In a strapping tool this part moves with the hand lever. It works the cutter when the lever closes and stops the lever at the end of its forward stroke. Positions (x forward, z up) are in mm from the windlass axis, with the lever at rest.

- Located by the 24.9 mm windlass journal and by a 5.95 mm screw shank at (−29.6, 23.1), which moves with the lever.
- Cutter axis at (41, −13.5). The cutter's lug, rounded to 2 mm about (22.7, −12.3), must be lifted so that the cutter turns about 33° while the lever closes 21.5°.
- Forward stop after 82° the other way: an aluminium face at x −20.6, below z −13.5, yielding at 160 MPa.
- Lever torque up to 45 N m.
- Axial room 3.9 mm.
- 4,000 a year.

Two fixed points, 37.5 mm apart, locate the hook without a fastener of its own: a 25 mm ring on the journal and a 6.1 mm eye on the screw. At 45 N m the screw carries 45 / 0.0375 = 1.2 kN.

One finger does both jobs. It reaches 30.2 mm from the axis and ends in a 3 mm radius that slides under the cutter's lug. Swung 82° forward, the same finger arrives at the stop. There a round tip would dent the aluminium, so it has a 5 mm flat, set to the stop's drafted face. About 18 mm below the axis the flat presses with 2.5 kN, or 2,500 / (5 x 3.42) = 146 MPa. That is close to the 160 MPa limit, though under it.

It is laser cut from 3.42 mm sheet, which fits the gap without face grinding. The 42CrMo4 is hardened to 52 HRC for the sliding tip, and the ring's bore is ground afterwards.

The model, in CadQuery:

```python
"""Nose hook."""

import math
import cadquery as cq


def polar(r, angle, centre=(0, 0)):
    return centre[0] + r * math.cos(math.radians(angle)), centre[1] + r * math.sin(math.radians(angle))


LEVER_RISE = 25
PAWL_CIRCLE = 37.5
DRIVE_ANGLE = 142
STROKE = 82
DRAFT = 1.5
HOOK_T = 3.42
JOURNAL_D = 25
EYE_R = 4.5
EYE_D = 6.1
HOOK_BORE, HOOK_RING, HOOK_BACK, HOOK_REACH, HOOK_ANGLE, TIP_R, HOOK_FLAT = JOURNAL_D, 16, 17, 27.2, -24, 3, 5


def belt(*circles):
    """A closed wire that runs counter-clockwise round circles (x, z, radius); a negative radius is a hollow."""
    runs = []
    for (*a, ra), (*b, rb) in zip(circles, circles[1:] + circles[:1]):
        out = math.degrees(math.atan2(b[1] - a[1], b[0] - a[0]) - math.acos((ra - rb) / math.dist(a, b)))
        runs.append((polar(ra, out, a), polar(rb, out, b)))
    first, end = runs[0]
    wire = cq.Workplane("XZ").moveTo(*first).lineTo(*end)
    for start, end in runs[1:]:
        wire = wire.tangentArcPoint(start, relative=False).lineTo(*end)
    return wire.tangentArcPoint(first, relative=False).close()


LEVER_PIVOT = polar(PAWL_CIRCLE, DRIVE_ANGLE + LEVER_RISE)


def hook_outline():
    """Ring, nose with a flat for the stop, and tail; the hollow above the nose clears the cutter's lug.

    Drawn about the windlass axis, 25 degrees counter-clockwise (x to the right, z up) of the hook's place with the lever at rest.
    """
    nose, flat = polar(HOOK_REACH, HOOK_ANGLE), LEVER_RISE + STROKE + DRAFT - 180
    heel = polar(HOOK_FLAT, flat - 90, polar(TIP_R - 2, flat, nose))
    return belt((0, 0, HOOK_RING), (*polar(HOOK_RING + 3.1, -46), -3), (*heel, 2), (*nose, TIP_R), (*polar(HOOK_BACK + 6.1, -2), -6), (0, 0, HOOK_BACK),
                (*LEVER_PIVOT, EYE_R + 0.5), (*polar(HOOK_RING + 2.1, 183), -2))


result = (
    hook_outline()
    .moveTo(0, 0).circle(HOOK_BORE / 2)
    .moveTo(*LEVER_PIVOT).circle(EYE_D / 2)
    .extrude(-HOOK_T)
)
```
